A rocker in the switch linkage of a feeder unit needs a fixed pivot that holds it well off its supporting sheet. The sheet is 2 mm steel with a 6 mm hole, and a wall lies flat against its back; measured from its front face, the rocker runs from 17.5 to 20 mm and has an 8 mm hole. It swings 32° at each switching, by hand. With a welded contact the linkage pushes the rocker with 550 N one way and 720 N the other, about 9° out of line, so some 200 N is left across the pivot. The rocker must come off for service, the joint is greased, and 3,000 are needed a year.

The pivot stands out 17.5 mm before it reaches the rocker, so most of it is a thick collar and only the last part is a journal. The collar is 12 mm in diameter and ends 0.1 mm short of the rocker, where its step gives the rocker a face to run on.

The journal is 7.9 mm for an 8 mm hole. An E-clip in a 6 mm groove keeps the rocker on with 0.3 mm of end play, and comes off for service.

At the other end a 6 mm tail, 2 mm long, fills the hole and ends flush, as the wall behind leaves no room for a head. It is plug welded there, so the stud is turned from S355, which welds well. With 200 N at 18.8 mm, the tail alone would see about 180 MPa, and the collar's seat on the sheet relieves it.

Phosphate, applied after welding, holds the grease.

The part in FreeCAD (millimetres):

```python
"""Rocker stud."""

import FreeCAD as App
import Part
from FreeCAD import Vector

SHEET = 2
LINK = 2.5
STUD = 7.9
STUD_TAIL = 6
STUD_COLLAR = 12
ROCKER_X = 21.5
ROCKER_CLIP = ROCKER_X + LINK + 0.2
STUD_FOOT = 2 * SHEET                                   # the sheet's front face, where z = 0 lies; this, ROCKER_X and ROCKER_CLIP count from the far side of the wall behind, also 2 mm thick


def stepped(start, *steps):
    """A turned piece along z: each step is (diameter, where it ends)."""
    pieces, z = [], start
    for d, end in steps:
        pieces.append(Part.makeCylinder(d / 2, end - z, Vector(0, 0, z)))
        z = end
    return pieces[0].multiFuse(pieces[1:]).removeSplitter()


def clip_end(d, groove, at):
    """The steps of a stud from an E-clip's groove to the tip."""
    return (d, at), (groove, at + 0.75), (d, at + 2.2)


result = stepped(-SHEET, (STUD_TAIL, 0), (STUD_COLLAR, ROCKER_X - 0.1 - STUD_FOOT), *clip_end(STUD, 6, ROCKER_CLIP - STUD_FOOT))
Part.show(result)
```
